A hinged front door, 1,500 a year, fills an opening of 404 x 756 mm flush with the cabinet's face; its lips lie 18 mm behind that face and carry rubber buffers 5 mm thick. From the opening's middle, the vertical hinge axis is at x -191.8 mm, 7.2 mm behind the face, on pivots of 4.8 mm, the plain tips of M6 screws in two tapped bushes, 12 mm thick and 20 mm long, that are welded inside the door; four meter bezels of 85 x 45 mm with a 0.5 mm root fillet show at x -107, heights 305, 234.5, 164 and 93.5, three lamps of 8 mm at x -41 beside the upper three, a selector with a 10 mm neck at x -107, height 13, and a 2.8 mm locating peg 9.5 mm to its right, and a latch body of 23 x 78 mm at x 151, height -25.5. Equipped it weighs about 4 kg.

Flat sheet of this size would drum and twist, so the door is a pan: 1.21 mm DC01, 398 x 750 mm, with flanges 13 mm deep on all four sides. The gap is 3 mm all round, and 13 mm plus the 5 mm buffers fill the 18 mm recess, so the face comes flush.

The flanges also carry the hinge: a bush is welded behind the top and the bottom one, close against the face and the side flange, which sets the axis 1.21 + 6 = 7.21 mm in from both. A 5 mm hole through the top and the bottom one, on the given axis, passes the pivots, and no hinge shows outside.

Every cut-out is lasered in the flat. The meter windows are 86 x 46 mm, because the bezel's root fillet needs 0.5 mm on each side. The round holes and the latch opening have 0.4 mm of play: 8.4 mm for the lamps, 10.4 and 3.2 mm for the selector, and 23.4 x 78.4 mm for the latch. The flanges meet edge to edge at the corners, with a gap of about 0.3 mm.

The part in build123d (millimetres):

```python
"""Door. Its face is z = 0, y is up and the origin is the opening's middle; METER_Z, SELECTOR_Z and LATCH_Z are heights above the floor."""

from math import acos, tan
from build123d import *

SHEET = 1.21
CORNER_GAP = 0.2
WIDTH = 460
BODY_Z, BODY_H = 90, 824
STILE, SILL, HEAD = 28, 40, 28  # the frame beside, under and over the door
OPENING_W = WIDTH - 2 * STILE
OPENING_H = BODY_H - SILL - HEAD
OPENING_Z = BODY_Z + SILL + OPENING_H / 2
DOOR_GAP, DOOR_T = 3, 13  # the flange swings 1 clear of the post
DOOR_W, DOOR_H = OPENING_W - 2 * DOOR_GAP, OPENING_H - 2 * DOOR_GAP
BUSH_D = 12
PIN_HOLE = 5
HINGE_IN = SHEET + BUSH_D / 2
HINGE_X = HINGE_IN - DOOR_W / 2
METER_X, METER_TOP, METER_PITCH = -107, 813, 70.5
METER_Z = [METER_TOP - k * METER_PITCH for k in range(4)]
BEZEL_W = 85
BEZEL_H = 45
CUTOUT_PLAY, BEZEL_FILLET = 0.4, 0.5
LAMP_X, LAMP_D = -41, 8
SELECTOR_Z = 521
SELECTOR_BUSH = 10
SELECTOR_PEG = 9.5
PEG_D = 2.8
LATCH_X, LATCH_Z = 151, 501  # the spindle
LATCH_DROP = 18.5
TUB_W = 23
TUB_H = 78
UP = (Align.CENTER, Align.CENTER, Align.MIN)
SIDES = (-1, 1)


def left_of(heading):
    return Vector(-heading.Y, heading.X)


def folded(plane, points, t, radius=None):
    """Section of sheet that is bent along the points; the metal lies left of their way."""
    line = [Vector(*p) for p in points]
    ways = [(b - a).normalized() for a, b in zip(line, line[1:])]
    with BuildSketch(plane) as section:
        with BuildLine():
            for offset in (0, t):
                here = line[0] + left_of(ways[0]) * offset
                for corner, before, after in zip(line[1:], ways, ways[1:]):
                    outside = before.cross(after).Z > 0
                    setback = ((radius or t) + t * outside) * tan(acos(before.dot(after)) / 2)
                    start = corner - before * setback + left_of(before) * offset
                    Line(here, start)
                    here = corner + after * setback + left_of(after) * offset
                    TangentArc(start, here, tangent=before)
                Line(here, line[-1] + left_of(ways[-1]) * offset)
            for end in (0, -1):
                Line(line[end], line[end] + left_of(ways[end]) * t)
        make_face()
    return section.sketch


def pan(length, width, height, t):
    """Sheet with its face on z = 0 and four flanges turned down, which meet corner to corner."""
    with BuildPart() as sheet:
        for plane, span, run in ((Plane.XZ, length, width), (Plane.YZ, width, length)):
            path = [(span / 2, -height), (span / 2, 0), (-span / 2, 0), (-span / 2, -height)]
            extrude(folded(plane, path, t), amount=run / 2 - 2 * t - CORNER_GAP, both=True)
            with BuildSketch(plane):
                with Locations(*[(s * (span - t) / 2, -height) for s in SIDES]):
                    Rectangle(t, height - 2 * t - CORNER_GAP, align=UP[1:])
            extrude(amount=run / 2 - t - CORNER_GAP, both=True)
    return sheet.part


blank = pan(DOOR_W, DOOR_H, DOOR_T, SHEET)
with BuildPart() as door:
    add(blank)
    with BuildSketch(Plane((0, -OPENING_Z, 0))):
        with Locations(*[(METER_X, z) for z in METER_Z]):
            Rectangle(BEZEL_W + 2 * BEZEL_FILLET, BEZEL_H + 2 * BEZEL_FILLET)
        with Locations(*[(LAMP_X, z) for z in METER_Z[:3]]):
            Circle((LAMP_D + CUTOUT_PLAY) / 2)
        with Locations((METER_X, SELECTOR_Z)):
            Circle((SELECTOR_BUSH + CUTOUT_PLAY) / 2)
        with Locations((METER_X + SELECTOR_PEG, SELECTOR_Z)):
            Circle((PEG_D + CUTOUT_PLAY) / 2)
        with Locations((LATCH_X, LATCH_Z - LATCH_DROP)):
            Rectangle(TUB_W + CUTOUT_PLAY, TUB_H + CUTOUT_PLAY)
    extrude(amount=-SHEET, mode=Mode.SUBTRACT)
    with Locations(Location((HINGE_X, 0, -HINGE_IN), (90, 0, 0))):
        Hole(PIN_HOLE / 2)

result = door.part
```
